- This short axle carries one driven wheel of a rail trolley and takes its torque from a tube on the inboard side.
- Datum: the wheel's middle plane.
- Wheel: hub 104 mm wide, bore 39.95 mm, fitted warm, with a 12 × 8 × 80 key to DIN 6885 in its middle.
- Two bearing units, bore 40 mm, held by grub screws. Their inner rings lie from 77 to 126.2 mm either side, with the balls at 96 mm.
- Inboard tube: bore 40.3 mm, starting at 135 mm. A 12 mm cross pin passes through it at 160 mm.
- Loads: 15 kN on the wheel and up to 450 N m.
- Slow running, indoors, in dust.
- 40 needed a year.

Every neighbour wants a nominal 40 mm, so the axle can be one plain diameter. Ground C45 bar to h6, here 39.99 mm, is bought to size; it is sawn, and only the key seat, the pin hole and the end chamfers are machined. The wheel's bore gives 0.04 mm of interference, so no shoulder is needed.

Taking the wheel load at mid-span, the bending moment is 15 × 192 / 4 = 720 N m. At the key seat, 5 mm deep, the section modulus is about 5,360 mm³, which gives 134 MPa. The key's side bears 22.5 kN on 68 × 3 mm, or 110 MPa. C45 takes both.

The outboard end stops at 130 mm, just past the bearing ring. The inboard end runs to 185 mm, which leaves 25 mm beyond the pin's centre. With the 12 mm hole taken off, the torque brings about 48 MPa there. Chamfers of 0.5 mm start the bearings.

The part in FreeCAD (millimetres):

```python
"""Driven axle."""

import FreeCAD as App
import Part
from FreeCAD import Vector

RIGHT = Vector(1, 0, 0)
UP = Vector(0, 0, 1)
KEY_WIDE, KEY_HIGH, KEY_LONG, KEY_IN_SHAFT = 12, 8, 80, 5  # DIN 6885 A
AXLE_D, AXLE_END, AXLE_INBOARD, AXLE_PIN_AT, AXLE_PIN, AXLE_CHAMFER = 40, 130, 185, 160, 12, 0.5
AXLE_GROUND_D = AXLE_D - 0.01


def round_from(d, start, end):
    """A cylinder on the z axis."""
    return Part.makeCylinder(d / 2, end - start, Vector(0, 0, start), UP)


def key_seat(shaft_d, z):
    x = shaft_d / 2 - KEY_IN_SHAFT
    r = KEY_WIDE / 2
    low = z - KEY_LONG / 2 + r
    high = z + KEY_LONG / 2 - r
    seat = Part.Wire([
        Part.LineSegment(Vector(x, -r, low), Vector(x, -r, high)).toShape(),
        Part.Arc(Vector(x, -r, high), Vector(x, 0, high + r), Vector(x, r, high)).toShape(),
        Part.LineSegment(Vector(x, r, high), Vector(x, r, low)).toShape(),
        Part.Arc(Vector(x, r, low), Vector(x, 0, low - r), Vector(x, -r, low)).toShape(),
    ])
    return Part.Face(seat).extrude(RIGHT * KEY_HIGH)


def end_edges(shape):
    return [e for e in shape.Edges if isinstance(e.Curve, Part.Circle)]


axle = round_from(AXLE_GROUND_D, -AXLE_INBOARD, AXLE_END)
axle = axle.makeChamfer(AXLE_CHAMFER, end_edges(axle))
axle = axle.cut(key_seat(AXLE_D, 0))

pin_hole = Part.makeCylinder(AXLE_PIN / 2, 2 * AXLE_D, Vector(-AXLE_D, 0, -AXLE_PIN_AT), RIGHT)
axle = axle.cut(pin_hole)

result = axle
Part.show(result)
```
